- The lower outer wall of an indoor robot: round the nose, along both sides, and up the sides of a tower at the rear.
- Datum: the floor under the rear axle; forward is toward the nose.
- Castors, pivoting 482 mm forward and 88 mm to each side, swing out beneath it. Their wheels are 100 mm high and reach 83 mm from the pivot.
- Rear tyres: 254 mm high, out to 135 mm from the centreline.
- It carries a 4 mm ledge plate whose top is 264 mm high, and a deck whose underside is 516 mm high. A back sheet closes the tail, 183 mm behind the axle at the foot and 160 mm at the tower.
- The tower begins 135 mm forward. Its front must keep an opening 224 mm wide for leads.
- Room: length up to 900 mm, width up to 320 mm.
- Knocks from trolleys and shoes. 40 a year; no press tools.

With no press tools, every face must be flat or rolled to one radius.

- I make it as one sheet of 2 mm 5052, about 1.8 m round, so that skirt and tower sides run on without a seam. It is laser-cut, bent, rolled and later welded to ledge, deck and back.
- The sides and the nose lean in by 1.5°. The nose is two quarter rolls with a constant 139.5 mm outside radius, joined by a narrow flat that tapers from 11 mm at the foot. A true leaning half round would be a cone, which is harder to roll.
- At the foot it is 290 mm wide. The lean still leaves more than 4 mm beside the tyres.
- The lower edge is 102 mm high. Where a castor swings out beneath it, the wheel has already curved down to 95 mm.
- Flanges turned in at the tower's front stiffen its sides and leave the 224 mm opening. A short slit at ledge height frees each flange for bending, and the ledge plate fills it.

The model, in FreeCAD:

```python
"""Skirt."""

import math
import FreeCAD as App
import Part
from FreeCAD import Vector

SKIN = 2  # thickness of the sheet, bent at an inside radius of the same size
LEAN = 1.5  # degrees by which skirt and tower lean in
SLOPE = math.tan(math.radians(LEAN))
SKIRT_Z, LEDGE_Z, DECK_Z = 102, 264, 520
SKIRT_HALF, NOSE_X, TAIL_X, NOSE_R = 145, -492, 183, 139.5
TOWER_FRONT, TOWER_REAR = -135, 160
OPEN_HALF = 112
PLATE = 4
SHELL_TOP = DECK_Z - PLATE
RELIEF = 5.5


def prism(points, direction):
    return Part.Face(Part.makePolygon(points + points[:1])).extrude(direction)


def side_prism(corners):
    """The outline (x, z), extruded across the whole width."""
    return prism([Vector(x, -2 * SKIRT_HALF, z) for x, z in corners], Vector(0, 4 * SKIRT_HALF, 0))


def block(x0, x1, y0, y1, z0, z1):
    return Part.makeBox(x1 - x0, y1 - y0, z1 - z0, Vector(x0, y0, z0))


def half_width(z):
    """Of skirt and tower, outside."""
    return SKIRT_HALF - (z - SKIRT_Z) * SLOPE


def leaning(inset, z0, z1, x0, x1):
    """The section across x between the two leaning sides, extruded from x0 to x1."""
    d = inset / math.cos(math.radians(LEAN))
    corners = [(d - half_width(z0), z0), (half_width(z0) - d, z0), (half_width(z1) - d, z1), (d - half_width(z1), z1)]
    return prism([Vector(x0, y, z) for y, z in corners], Vector(x1 - x0, 0, 0))


def front_corners(shape, x):
    """The two upright edges that lie wholly in front of x."""
    return [e for e in shape.Edges if e.BoundBox.XMax < x and abs(e.CenterOfMass.y) > 1]


def edge_at(shape, x, z):
    """The edge across the width through (x, z)."""
    return [e for e in shape.Edges if (e.CenterOfMass - Vector(x, 0, z)).Length < 0.01]


def back_profile():
    """The tail's outside, from the skirt's edge up to the deck."""
    return [(TAIL_X, SKIRT_Z), (TAIL_X - (LEDGE_Z - SKIRT_Z) * SLOPE, LEDGE_Z), (TOWER_REAR, LEDGE_Z), (TOWER_REAR, SHELL_TOP)]


def skirt_room(inset):
    """What the skirt encloses, inset from its outside."""
    tip = NOSE_X - SKIRT_HALF + inset / math.cos(math.radians(LEAN))
    z0, z1 = SKIRT_Z - 20, LEDGE_Z + 20
    nose = leaning(inset, SKIRT_Z - 10, LEDGE_Z + 10, tip - 10, TAIL_X + 10)
    nose = nose.cut(side_prism([
        (tip - 20, z0),
        (tip + (z0 - SKIRT_Z) * SLOPE, z0),
        (tip + (z1 - SKIRT_Z) * SLOPE, z1),
        (tip - 20, z1),
    ]))
    return nose.makeFillet(NOSE_R - inset, front_corners(nose, tip + 10))


def tower_room(inset):
    front = TOWER_FRONT + inset
    tower = leaning(inset, LEDGE_Z - 10, SHELL_TOP + 10, front, TAIL_X + inset)
    return tower.makeFillet(2 * SKIN - inset, front_corners(tower, front + 1))


# One sheet: both sides of the tower, rolled round the nose. The leaning nose is two quarter rolls
seat, slit = LEDGE_Z - PLATE, TOWER_FRONT + RELIEF
foot, step, neck, top = back_profile()

tower = tower_room(0).cut(tower_room(SKIN))
tower = tower.cut(block(TOWER_FRONT - 10, TOWER_FRONT + 10, -OPEN_HALF, OPEN_HALF, 0, DECK_Z + 10))
tower = tower.cut(block(TOWER_FRONT - 10, slit, -SKIRT_HALF, SKIRT_HALF, 0, LEDGE_Z))

skirt = skirt_room(0).cut(skirt_room(SKIN))
skirt = skirt.cut(block(2 * NOSE_X, slit, -SKIRT_HALF, SKIRT_HALF, seat, DECK_Z))
skirt = skirt.fuse(tower).removeSplitter()

side = side_prism([(2 * NOSE_X, SKIRT_Z), foot, step, neck, top, (2 * NOSE_X, SHELL_TOP)])
side = side.makeFillet(2 * SKIN, edge_at(side, *step))
side = side.makeFillet(SKIN, edge_at(side, *neck))

result = skirt.common(side).removeSplitter()
Part.show(result)
```
